- Closes the magnetic path across the top of a three-legged core; 80 sheets form a 40 mm stack.
- Datum: middle of the joint line. The centre leg spans x = ±15.9 mm and carries 1.30 T at 60 Hz. Its flux divides left and right into outer legs that end at x = ±47.1 mm.
- The legs are 0.5 mm sheets of electrical steel, and this sheet lies edge to edge with them.
- The joint is welded at the two outer ends only, with the torch coming from below.
- A 78 x 30 mm steel bracket is welded on top.
- Needed: 1.6 million a year, 80 for each transformer.

Half the centre leg's flux passes each way, so a bar half as deep as that leg, 15.9 mm, works at the same 1.30 T. More depth would add mass and height for little gain.

Its length is 95.25 mm, 0.5 mm beyond the legs at each end. The overhang gives the weld a corner on the outside of the core, away from the coil.

The material is M400-50A, 0.5 mm, with an insulating coat, so each sheet meets one of its own thickness. A plain bar can be pierced and sheared from strip of its own width, with almost no scrap; at 1.6 million a year that matters. Two 5.2 mm holes sit over the outer legs, where the flux is already turning down.

The part in OpenSCAD (millimetres):

```openscad
// I lamination.

$fn = 96;

LEG = 31.75;
YOKE = LEG / 2;
CORE_W = 3 * LEG;
LAM_T = 0.5;
CORE_HOLE = 5.2;
CORE_HOLE_X = (CORE_W - YOKE) / 2;

linear_extrude(height = LAM_T)
    translate([0, YOKE / 2])
        difference() {
            square([CORE_W, YOKE], center = true);
            for (x = [-CORE_HOLE_X, CORE_HOLE_X])
                translate([x, 0])
                    circle(d = CORE_HOLE);
        }
```
